The bright, metal-look front of a ballpoint pen guides the refill's 2.3 mm tip, seats the return spring (4.1 mm outside, up to 2 N) and comes off by hand for a new refill. Counting back from its front face, the spring seats at 7.5 mm, round a 3 mm refill tube whose front end comes as near as 3 mm when the button is pressed; a fixed neck, 6.9 mm across with a 4.9 mm bore, ends at 17 mm in a face chamfered to 6.6 mm across, and carries four turns of an 8 x 1.5 right-hand buttress thread from 19.45 mm, its square flank facing back; a soft grip starts at 18.5 mm, 13.7 mm across, with a 10.3 mm bore for its first 8.8 mm. Owners may tighten it to 0.2 N m, which clamps with about 86 N, and 2,000,000 are wanted each year.

Moulded ABS with 15 µm of copper, nickel and chrome gives the metal look. The visible cone comes from a one-piece cavity, so no seam shows. Its guide hole is 2.5 mm, 0.1 mm a side over the tip before plating.

The fastening hides in a sleeve 10.2 mm across that reaches 8 mm into the grip. Slides form its thread through two windows, as two arcs of 100°. They bear on 5.9 mm², so 86 N gives 15 MPa. They lie in the second turn, so the nose is off in two turns and a closed ring at least 4 mm long remains behind the windows to carry the load across them. The windows' rear corners are rounded to 0.5 mm against cracking.

A shoulder at 17 mm tightens on the neck's end over 8.7 mm², or 10 MPa. The sleeve ends 0.8 mm before the grip's bore narrows, which leaves room for the gate's stub.

The part in CadQuery (millimetres):

```python
"""Nose."""

from math import radians, tan
import cadquery as cq

DRAFT_ANGLE = 0.6
LEAD_IN = 0.3
ROOT_R = 0.2
CLOSE_PLAY = 0.1
SEAT_PLAY = 0.05
DRAFT = tan(radians(DRAFT_ANGLE))
POINT_OUT = 3.5
TIP_R = 1.15
REFILL_R = 1.5
SPRING_X = 11
SPRING_R = 2.05
NOSE_CONE = [(1.55, 0), (2.2, 1.2), (3.8, 12.4), (4.2, 12.7), (4.8, 17)]  # radius, distance from the front
NOSE_L, FLANGE_R, FLANGE_DOME_R, FLANGE_RIM, NOSE_BLEND = 18.5, 5.9, 2.2, 0.3, 0.6
NOSE_HOLE_L, POCKET_L, HOLLOW_AT, HOLLOW_R, SLEEVE_R, SLEEVE_L, PILOT_L = 1.8, 1.5, 12.5, 2.8, 5.1, 8, 1.5
THREAD_R = 4
THREAD_DEPTH = 0.55
PITCH = 1.5
THREAD_FROM = 0.95
RIDGE_ROOT, RIDGE_CREST, NUT_ARC, NUT_FROM = 1, 0.45, 100, 0.5
NUT_TURNS = 2  # the nose's two arcs lie in this turn, and the closed ring behind them carries the tightening
NUT_MARGIN, NUT_CORNER_R = 10, 0.5  # their windows run on by so many degrees, into round corners
NECK_R = THREAD_R - THREAD_DEPTH
PLUNGER_BORE_R = 2.2


def corner(point):
    """Selects the vertex of a sketch that lies at this point."""
    return cq.selectors.NearestToPointSelector(point)


def ramp(start, end, z_start, z_end, z_base):
    """A sector between two angles, flat at z_base, whose other face winds from z_start to z_end."""
    inner, outer = PLUNGER_BORE_R - 0.5, SLEEVE_R + 0.5
    sections = []
    for share in (0, 0.25, 0.5, 0.75, 1):
        z = z_start + (z_end - z_start) * share
        points = [(inner, 0, z_base), (outer, 0, z_base), (outer, 0, z), (inner, 0, z)]
        section = cq.Wire.makePolygon([cq.Vector(*point) for point in points], close=True)
        sections.append(section.rotate(cq.Vector(0, 0, 0), cq.Vector(0, 0, 1), start + (end - start) * share))
    return cq.Workplane(obj=cq.Solid.makeLoft(sections))


def ridge(root_r, way, z, turns):
    """A length of the thread, with its square flank at z: way 1 on the neck, -1 in the nose"""
    crest_r, sunk_r = root_r + way * THREAD_DEPTH, root_r - way * LEAD_IN
    helix = cq.Wire.makeHelix(PITCH, turns * PITCH, root_r, center=cq.Vector(0, 0, z))
    return (
        cq.Workplane("XZ")
        .polyline([(sunk_r, z), (crest_r, z), (crest_r, z - way * RIDGE_CREST), (root_r, z - way * RIDGE_ROOT),
                   (sunk_r, z - way * RIDGE_ROOT)])
        .close()
        .sweep(helix, isFrenet=True)
    )


def nut_arcs():
    """Where the two opposite arcs of the nose's thread begin: angle and length."""
    angles = [360 * NUT_TURNS - back - NUT_ARC / 2 for back in (90, 270)]
    return [(angle, NOSE_L + THREAD_FROM + PITCH * angle / 360) for angle in angles]


def nut_windows():
    start, end = -NUT_MARGIN, NUT_ARC + NUT_MARGIN
    windows = cq.Workplane()
    for angle, z in nut_arcs():
        window = ramp(angle + start, angle + end, z + PITCH * start / 360, z + PITCH * end / 360, NOSE_L + NUT_FROM)
        rear = sorted(window.edges().vals(), key=lambda edge: edge.Center().z)[-4:]
        windows = windows.union(window.newObject([rear[0], rear[-1]]).fillet(NUT_CORNER_R))
    return windows


rim, seat, end = (FLANGE_R, NOSE_L - FLANGE_RIM), SPRING_X - POINT_OUT, NOSE_L + SLEEVE_L
hole_r, throat_r, pocket_r = TIP_R + CLOSE_PLAY, REFILL_R + CLOSE_PLAY, SPRING_R + CLOSE_PLAY
pilot_r, nut_r, nut_from = NECK_R + CLOSE_PLAY, THREAD_R + CLOSE_PLAY, NOSE_L + NUT_FROM
stop = NOSE_L - PILOT_L  # this shoulder tightens on the end of the neck

profile = cq.Workplane("XY")
for point in NOSE_CONE:
    profile = profile.lineTo(*point)
profile = (
    profile.radiusArc(rim, -FLANGE_DOME_R)
    .lineTo(FLANGE_R, NOSE_L)
    .lineTo(SLEEVE_R, NOSE_L)  # sleeve inside the grip
    .lineTo(SLEEVE_R, end - LEAD_IN)
    .lineTo(SLEEVE_R - LEAD_IN / 2, end)
    .lineTo(0, end)
    .close()
)
outline = (
    cq.Sketch()
    .face(profile.val())
    .vertices(corner(NOSE_CONE[1])).fillet(NOSE_BLEND).reset()
    .vertices(corner(NOSE_CONE[-1])).fillet(NOSE_BLEND).reset()
    .vertices(corner((SLEEVE_R, NOSE_L))).fillet(ROOT_R).reset()
)
nose = cq.Workplane("XZ").placeSketch(outline).revolve(360, (0, 0), (0, 1))

# guide hole and throat for the X20 refill, spring seat and hollow
bore = (
    cq.Workplane("XZ")
    .polyline([(0, 0), (hole_r, 0), (hole_r, NOSE_HOLE_L), (throat_r, NOSE_HOLE_L + 2 * LEAD_IN),
               (throat_r + DRAFT * (seat - NOSE_HOLE_L), seat), (pocket_r, seat), (pocket_r, seat + POCKET_L),
               (HOLLOW_R, HOLLOW_AT), (HOLLOW_R + DRAFT * (stop - HOLLOW_AT), stop),
               (pilot_r - DRAFT * (nut_from - stop), stop), (pilot_r, nut_from),
               (nut_r, nut_from), (nut_r + DRAFT * SLEEVE_L, end), (0, end)])
    .close()
    .revolve(360, (0, 0), (0, 1))
)
nose = nose.cut(bore)

for angle, z in nut_arcs():
    nose = nose.union(ridge(nut_r, -1, z - SEAT_PLAY, NUT_ARC / 360).rotate((0, 0, 0), (0, 0, 1), angle))
nose = nose.cut(nut_windows())  # their rear edges are the thread's square flank

result = nose
```
